Between the copper and the iron of a 230 V servo motor's stator something has to insulate each of the 18 slots, which makes 14,400 pieces a year, at winding temperatures up to 145 °C. Measured from the motor's axis, a slot runs from 29.4 to 43.5 mm, its flanks spread at 20° between them, its round bottom has a radius of 4.1 mm, and its 2.5 mm mouth is closed by a separate strip that lies inside this piece from 31 to 33.5 mm. The iron is 50 mm long with sharp end faces, and the coil runs straight for 3 mm beyond each of them before it bends.

The liner must be thin, since it takes room from the copper, and tough enough for wires to be drawn over it. A PET-based class F laminate, 0.25 mm thick, is cut flat on a steel-rule die and folded hot over a form of the slot. The die is cheap and the blank is a plain rectangle.

The fold follows the flanks and the round bottom with 0.02 mm of play, so it slides in along the slot. Its legs end 30 mm from the axis. That is 1 mm past the start of the closing strip's legs, so the two overlap and no wire faces bare iron.

It is 55 mm long: 2.5 mm stands out at each end and keeps the coil off the sharp edge of the iron, within the coil's straight part.

The part in CadQuery (millimetres):

```python
"""Slot liner."""

import math
import cadquery as cq

SHEET_T, SHEETS = 0.5, 100
STACK_L = SHEET_T * SHEETS
SLOTS = 18
SLOT_PITCH = 360 / SLOTS
TOOTH_W = 5.4
SLOT_TOP = 29.4
SLOT_BOTTOM = 43.5
SLOT_CENTRE = (SLOT_BOTTOM + TOOTH_W / 2) / (1 + math.sin(math.radians(SLOT_PITCH / 2)))  # of its round bottom
SLOT_ROUND = SLOT_BOTTOM - SLOT_CENTRE
FILM_T, FILM_PLAY, CUFF = 0.25, 0.02, 2.5  # slot liner, and how far it stands out of the stack
LINER_TOP, LINED = SLOT_TOP + 0.6, FILM_PLAY + FILM_T


def polar(r, angle):
    return r * math.cos(math.radians(angle)), r * math.sin(math.radians(angle))


def slot_leg(inset, top):
    """A slot's flank between parallel teeth, inset from the iron: its ends (u, v) at top and at the round bottom."""
    lean = math.radians(SLOT_PITCH / 2)
    du, dv = polar(SLOT_ROUND - inset, 90 + SLOT_PITCH / 2)
    return (top, dv - (SLOT_CENTRE + du - top) * math.tan(lean)), (SLOT_CENTRE + du, dv)


(u0, v0), (u1, v1) = slot_leg(FILM_PLAY, LINER_TOP)
(u2, v2), (u3, v3) = slot_leg(LINED, LINER_TOP)

liner = (
    cq.Workplane("XY")
    .moveTo(u0, v0)
    .lineTo(u1, v1)
    .threePointArc((SLOT_BOTTOM - FILM_PLAY, 0), (u1, -v1))
    .lineTo(u0, -v0)
    .lineTo(u2, -v2)
    .lineTo(u3, -v3)
    .threePointArc((SLOT_BOTTOM - LINED, 0), (u3, v3))
    .lineTo(u2, v2)
    .close()
    .extrude(STACK_L + 2 * CUFF)
)

result = liner
```
